A smooth sleeve, 100 mm across, turns at 60,000 rpm counterclockwise seen from the inlet, and this fixed part around it must turn its drag into pumping: 20 l/s of nitrogen at 0.1 mbar, driven down to the sleeve's free end. From the floor it stands on, the sleeve begins at 3 mm, the base's 111 mm well ends at 30 mm and a 116 mm housing bore follows; a side slot, 19 mm high and 79 mm wide, is centred at 42.5 mm, and more gas comes from above. At 56 mm it carries a vane sheet and centres a ring whose 111 mm recess reaches down to 55.2 mm. A 3 mm pin, standing 2.5 mm high at 53.5 mm radius and 152° clockwise from the slot, sets its angle; the shaft can move 0.2 mm sideways, and 600 are made yearly.

To send gas down, the helical grooves are left-handed: the sleeve drags gas round, and the webs guide it to the floor. Eight grooves, 3.1 mm deep and about 12.5 mm wide, give 310 mm². At half the sleeve's speed along them, 146 m/s, they could move 45 l/s, so 20 l/s leaves room for leakage.

The webs stand 0.4 mm from the sleeve, twice the shaft's sideways movement. Below the sleeve's end they are bevelled away, which trims their thin ends where they no longer pump.

A window from 27 to 51 mm, over a 124° arc at the groove floors, lets the slot's gas into the grooves. It cuts the wall but leaves the webs' inner 1.6 mm standing, and 24 mm of sleeve still works below it. A 4 mm notch over the pin holds the window at the slot.

The part is turned from 6061-T6 and its grooves, open at both ends, are cut afterwards. A 110.94 mm neck on top centres the next ring.

The part in FreeCAD (millimetres):

```python
"""Outer drag stator."""

import math

import FreeCAD as App
import Part
from FreeCAD import Vector

SPIGOT_L = 8
STACK_D = 116
SLIP = 0.06
ORIGIN = Vector(0, 0, 0)
AXIS = Vector(0, 0, 1)


def polar(r, angle):
    return Vector(r * math.cos(math.radians(angle)), r * math.sin(math.radians(angle)), 0)


REGISTER_D = 111
REGISTER_L = 1
LOW_GROUP_X = 34
SLEEVE_D = 100
SLEEVE_X = -19
FLOOR_X = -22
OUTER_GAP = 0.4
OUTER_CREST, OUTER_ROOT, OUTER_STARTS, OUTER_LEAD, OUTER_WEB = SLEEVE_D + 2 * OUTER_GAP, 107, 8, -128, 2.5
WELL_D = 111
OUTER_L = LOW_GROUP_X - FLOOR_X
DRAG_WINDOW, DRAG_WINDOW_D, DRAG_WINDOW_ARC, DRAG_WINDOW_R, DRAG_TURN = (5 - FLOOR_X, 29 - FLOOR_X), 104, 110, 20, 11
KEY_TURN = 17
KEY_NOTCH_W = 4
KEY_NOTCH_DEEP = 3
OUTER_OUT = [(WELL_D - 0.3, 0, 0.5), (WELL_D - 0.3, SPIGOT_L + 0.5 - FLOOR_X), (STACK_D - SLIP, SPIGOT_L + 0.5 - FLOOR_X),
             (STACK_D - SLIP, OUTER_L - REGISTER_L), (REGISTER_D - SLIP, OUTER_L - REGISTER_L), (REGISTER_D - SLIP, OUTER_L)]
WEB_BEVEL = SLEEVE_X - FLOOR_X  # trims the outer webs' thin ends beyond the sleeve
OUTER_IN = [(OUTER_CREST + 2 * WEB_BEVEL, 0), (OUTER_CREST, WEB_BEVEL), (OUTER_CREST, OUTER_L)]


def corners(outline):
    """An outline as (radius, z) points, with its chamfers cut."""
    points = []
    for k, (d, z, *size) in enumerate(outline):
        if not size:
            points.append((d / 2, z))
            continue
        for d1, z1, *_ in (outline[k - 1], outline[(k + 1) % len(outline)]):
            share = size[0] / math.hypot((d1 - d) / 2, z1 - z)
            points.append(((d + (d1 - d) * share) / 2, z + (z1 - z) * share))
    return points


def turned(outside, inside=None):
    """A body of revolution."""
    inside = inside or [(0, outside[0][1]), (0, outside[-1][1])]
    points = [Vector(r, 0, z) for r, z in corners(outside + inside[::-1])]
    profile = Part.Face(Part.makePolygon(points + points[:1]))
    return profile.revolve(ORIGIN, AXIS, 360)


def plain(d, length):
    return [(d, 0), (d, length)]


def webs(length):
    """The helical webs of a drag stator, with stock on their crests; the first starts on +x."""
    inner, outer = sorted((OUTER_CREST / 2, OUTER_ROOT / 2))
    half = 180 * OUTER_WEB / abs(OUTER_LEAD)
    points = [polar(inner - 0.5, -half), polar(outer + 0.8, -half), polar(outer + 0.8, half), polar(inner - 0.5, half)]
    section = Part.makePolygon(points + points[:1])
    spine = Part.Wire(Part.makeLine(ORIGIN, Vector(0, 0, length)))
    helix = Part.Wire(Part.makeHelix(abs(OUTER_LEAD), length, inner, 0, OUTER_LEAD < 0))
    pipe = Part.BRepOffsetAPI.MakePipeShell(spine)
    pipe.setAuxiliarySpine(helix, True, 0)
    pipe.add(section)
    pipe.build()
    pipe.makeSolid()
    web = pipe.shape()
    return [web.rotated(ORIGIN, AXIS, 360 * k / OUTER_STARTS) for k in range(OUTER_STARTS)]


stator = turned(OUTER_OUT, plain(OUTER_ROOT, OUTER_L))
stator = stator.multiFuse(webs(OUTER_L))
stator = stator.cut(turned(OUTER_IN))

# the window lays the grooves open and leaves the webs standing
start = 180 - DRAG_TURN - DRAG_WINDOW_ARC / 2
middle = start + DRAG_WINDOW_ARC / 2
end = start + DRAG_WINDOW_ARC
near = DRAG_WINDOW_D / 2
centre = near + DRAG_WINDOW_R
far = near + 2 * DRAG_WINDOW_R
slot = Part.Wire([
    Part.Arc(polar(near, start), polar(near, middle), polar(near, end)).toShape(),
    Part.Arc(polar(near, end), polar(centre, end) + polar(DRAG_WINDOW_R, end + 90), polar(far, end)).toShape(),
    Part.Arc(polar(far, end), polar(far, middle), polar(far, start)).toShape(),
    Part.Arc(polar(far, start), polar(centre, start) + polar(DRAG_WINDOW_R, start - 90), polar(near, start)).toShape(),
])
window = Part.Face(slot).extrude(Vector(0, 0, DRAG_WINDOW[1] - DRAG_WINDOW[0]))
stator = stator.cut(window.translated(Vector(0, 0, DRAG_WINDOW[0])))

notch_l = WELL_D - OUTER_ROOT
notch = Part.makeBox(notch_l, KEY_NOTCH_W, 2 * KEY_NOTCH_DEEP,
                     Vector(OUTER_ROOT / 2 - notch_l / 2, -KEY_NOTCH_W / 2, -KEY_NOTCH_DEEP))
stator = stator.cut(notch.rotated(ORIGIN, AXIS, KEY_TURN))

result = stator.removeSplitter()
Part.show(result)
```
